- Carries one side of a swivelling camera pod, turns it, and is the fixed half of its slip clutch.
- Datum: the pod's middle plane, positive outward.
- Pod: bore 8 mm from 19 in to 14.3 mm, then 7 mm, sealed there by a 5.5 × 1 O-ring; M3 set screw at 16.3 mm.
- Fork: lip seal for 8 mm from 19.6 to 22.6, O-ring 8 × 1.5 at 24.25, bearing 8 × 12 × 3.5 from 26 to 29.5 mm.
- Clutch gear: bore 8 mm, friction face at 31.1 mm, with a recess 27.8 mm across and 1.2 mm deep behind it. An 8 mm circlip at 32.65 mm holds its spring, which presses with 150 N.
- Stop: a 3 mm pin in the fork, 10.5 mm from the axis, ending at 30.7 mm. With the pod straight ahead it stands 90 degrees anticlockwise from the set screw, seen from outside. Travel is 135 degrees each way.
- Load: 0.25 N m, and 100 N across from handling.
- Gritty water at 1 bar; 200 a year.

One turned piece of 316 serves as shaft, clutch face and end stop, so no joint between them can slip.

The flange is 27 mm across and 1.2 mm thick, and fits in the gear's recess. An arc slot 3.2 mm wide is milled right through it for the stop pin. It leaves a 1.4 mm rim outside and a solid bridge of about 73 degrees. As the stop acts on the trunnion itself, a slipping clutch can't carry the pod past it.

A collar 9.4 mm across meets only the bearing's inner ring.

Towards the pod the shank steps from 8 to 6.94 mm, so the O-ring on its nose passes the set screw's hole untouched. A flat 0.5 mm deep takes that screw.

Handling bends the shank between pod and bearing: 100 × 8.75 / 50 = 17 MPa.

The part in CadQuery (millimetres):

```python
"""Drive trunnion. Its flange is the face of the swivel's slip clutch; the stub carries gear and disc spring, and has a DIN 471 groove."""

import math

import cadquery as cq

RUN_OUT = 1  # width of the relief beside a ground seat
THIN_GROOVE = (1.6, 0.75)
THIN_RING_SEAT = THIN_GROOVE[1]
FINE_W = 3.5
FORK_GAP_X, FORK_FLAT_X, FINE_GEAR_X = 19.5, 29.5, 29.9
CLUTCH_D = 27
CLUTCH_FACE_X = 31.1
SWIVEL_CLIP_X = 32.65
CLUTCH_END_X = 34.1
SWIVEL_RANGE = 135
SWIVEL_STOP_R = 10.5
POD_W = 38
TRUNNION_D = 8
TRUNNION_X = 11.5
POD_SET_X = 16.3
TRUNNION_NOSE_D = 7
TRUNNION_STEP_X = 14.5
TRUNNION_GROOVE = (12.3, 13.6)


def half_section(*corners):
    """Half the section of a round piece, as (diameter, z)."""
    return cq.Workplane("XZ").polyline([(d / 2, z) for d, z in corners]).close()


def run_out(d, shoulder, way):
    """The corners, in rising order of z, of the relief between a shoulder and the ground seat that runs from it along way."""
    return [(d - 0.4, shoulder), (d - 0.4, shoulder + way * RUN_OUT), (d, shoulder + way * RUN_OUT)][::way]


def trunnion_shank(bore, *outer_end):
    """Runs in the fork's bearing and lip seal. The pod's set screw bears on its flat, and an O-ring on its thinner nose seals the pod. z is measured from the middle plane."""
    slip, nose, root = TRUNNION_D - 0.02, TRUNNION_NOSE_D - 0.06, TRUNNION_NOSE_D - 2 * THIN_RING_SEAT
    start, end = TRUNNION_GROOVE
    chamfer = 0.3
    shank = half_section(
        (bore, TRUNNION_X),
        (nose - 2 * chamfer, TRUNNION_X),
        (nose, TRUNNION_X + chamfer),
        (nose, start),
        (root, start),
        (root, end),
        (nose, end),
        (nose, TRUNNION_STEP_X - 0.4),
        (slip, TRUNNION_STEP_X + 0.7),  # a lead-in of 25 degrees
        (slip, POD_W / 2),
        (TRUNNION_D, FORK_GAP_X),
        *run_out(TRUNNION_D, FORK_FLAT_X, -1),
        (9.4, FORK_FLAT_X),
        *outer_end,
    ).revolve(360, (0, 0), (0, 1))
    flat = cq.Workplane("XY").box(1, TRUNNION_D, 4).translate((TRUNNION_D / 2, 0, POD_SET_X))
    return shank.cut(flat)


def polar(r, angle):
    """The point at radius r and angle in degrees."""
    return r * math.cos(math.radians(angle)), r * math.sin(math.radians(angle))


stub, groove = TRUNNION_D - 0.03, SWIVEL_CLIP_X - 0.1
trunnion = trunnion_shank(
    0,
    (9.4, FINE_GEAR_X),
    (CLUTCH_D, FINE_GEAR_X),
    (CLUTCH_D, CLUTCH_FACE_X),
    (stub, CLUTCH_FACE_X),
    (stub, groove),
    (7.6, groove),
    (7.6, groove + 0.9),
    (stub, groove + 0.9),
    (stub, CLUTCH_END_X),
    (0, CLUTCH_END_X),
)

# the stop pin's track; its ends spare the wires and give the encoder its datum
first, last = 90.5 - SWIVEL_RANGE, 89.5 + SWIVEL_RANGE
inner, outer = SWIVEL_STOP_R - 3.2 / 2, SWIVEL_STOP_R + 3.2 / 2
track = (
    cq.Workplane("XY", origin=(0, 0, FINE_GEAR_X))
    .moveTo(*polar(outer, first))
    .threePointArc(polar(outer, 90), polar(outer, last))
    .tangentArcPoint(polar(inner, last), relative=False)
    .threePointArc(polar(inner, 90), polar(inner, first))
    .tangentArcPoint(polar(outer, first), relative=False)
    .close()
    .extrude(FINE_W)
)

result = trunnion.cut(track)
```
